Above each pair of wheel motors in a low vehicle sits a servo driver, and this part carries it and comes out whenever a motor has to be lifted. Measured from the vehicle's centreline and down from the deck's underside, two blocks offer flat seats 7 mm down and 92 mm wide, each with two M5 threads 50 mm apart along the vehicle, 113 mm to either side, and the blocks' inner faces stand 95 mm out; the motors rise to 90 mm below the deck. The driver weighs 0.75 kg, is 100 mm along the vehicle, 140 across and 36 high, has feet with M4 holes on 70 x 152 mm and needs air over its fins; the blocks may sit half a millimetre out of place, and 200 are needed a year.

The driver needs air above it and the motors need room below, so it hangs low between the blocks on a folded hat section. The shelf is 3 mm mild steel, laser-cut, bent four times and powder-coated.

Its underside lies 85 mm below the deck, 5 mm above the motors at their highest. That leaves 46 mm of air over the driver. The driver's nuts stand 2 mm out of the underside, right over the motors, so the least gap there is 3 mm. The legs stand 92 mm from the centreline, 3 mm inside the blocks, and the flanges rest on the seats. With flange and M5 button heads stacked up, about 1 mm remains under the deck.

The shelf is 90 mm long, shorter than the driver, so the plugs at the driver's ends stay free. The flange holes are 6.6 mm for M5 screws, which allows 0.8 mm of error each way. The driver's M4 nuts are pressed into the floor, so the driver can be changed from above with the shelf in place.

The model, in build123d:

```python
"""Driver shelf. Hangs from two blocks, the spring bridges, ties them together and carries a driver. It lifts off for the motors.

x runs along the vehicle, y = 0 is its centreline, and z counts up from the ground: the deck's underside is at z = 245.
"""

import math
from build123d import *

CLEAR = {3: 3.4, 4: 4.5, 5: 5.5, 6: 6.6, 8: 9.0}
CLINCH = {3: (4.2, 6.3, 1.5), 4: (5.4, 7.9, 2), 5: (6.4, 8.7, 2)}  # self-clinching nuts: hole, body, height
HEIGHT = 250
DECK_T = 5
DECK_Z = HEIGHT - DECK_T
WHEEL_R = 100
AXLE_Z = WHEEL_R
BUMP = 8
ROD_Y = 113
BRIDGE_REBATE = (92, 7)
MOTOR_W = 94
PLATE_T = 3
SHELF_W = 90
SHELF_LEG_Y = 92
SHELF_EDGE_Y = 125
SHELF_SCREW_X = 25
SHELF_Z, SHELF_TOP = AXLE_Z + MOTOR_W / 2 + BUMP + 5, DECK_Z - BRIDGE_REBATE[1]  # undersides of its floor and its flanges
DRIVER_SCREWS = (70, 152)
SIDES = (-1, 1)


def bent(points, t, radii):
    """The section of a folded strip about its middle line, with one inside radius for each corner."""
    line = [Vector(*p) for p in points]
    ways = [(b - a).normalized() for a, b in zip(line, line[1:])]
    lefts = [Vector(-way.Y, way.X) * (t / 2) for way in ways]
    mitres = [lefts[0], *((m + n) / (1 + u.dot(v)) for m, n, u, v in zip(lefts, lefts[1:], ways, ways[1:])), lefts[-1]]
    with BuildSketch() as strip:
        Polygon(*[p - m for p, m in zip(line, mitres)], *[p + m for p, m in zip(line, mitres)][::-1], align=None)
        for k, r in enumerate(radii, 1):
            inside = mitres[k] * math.copysign(1, ways[k - 1].cross(ways[k]).Z)
            fillet(strip.vertices().sort_by_distance(line[k] + inside)[0], r)
            fillet(strip.vertices().sort_by_distance(line[k] - inside)[0], r + t)
    return strip.sketch


def grid_of(dx, dy):
    return [(sx * dx / 2, sy * dy / 2) for sx in SIDES for sy in SIDES]


leg, floor, top = SHELF_LEG_Y - PLATE_T / 2, SHELF_Z + PLATE_T / 2, SHELF_TOP + PLATE_T / 2
with BuildPart() as shelf:
    extrude(Plane.YZ * bent([(-SHELF_EDGE_Y, top), (-leg, top), (-leg, floor), (leg, floor), (leg, top), (SHELF_EDGE_Y, top)], PLATE_T, [PLATE_T] * 4), SHELF_W / 2, both=True)
    for spots, z, d in ((grid_of(2 * SHELF_SCREW_X, 2 * ROD_Y), top, CLEAR[6]), (grid_of(*DRIVER_SCREWS), floor, CLINCH[4][0])):
        with Locations(*[(x, y, z) for x, y in spots]):
            Hole(d / 2, PLATE_T)

result = shelf.part
```
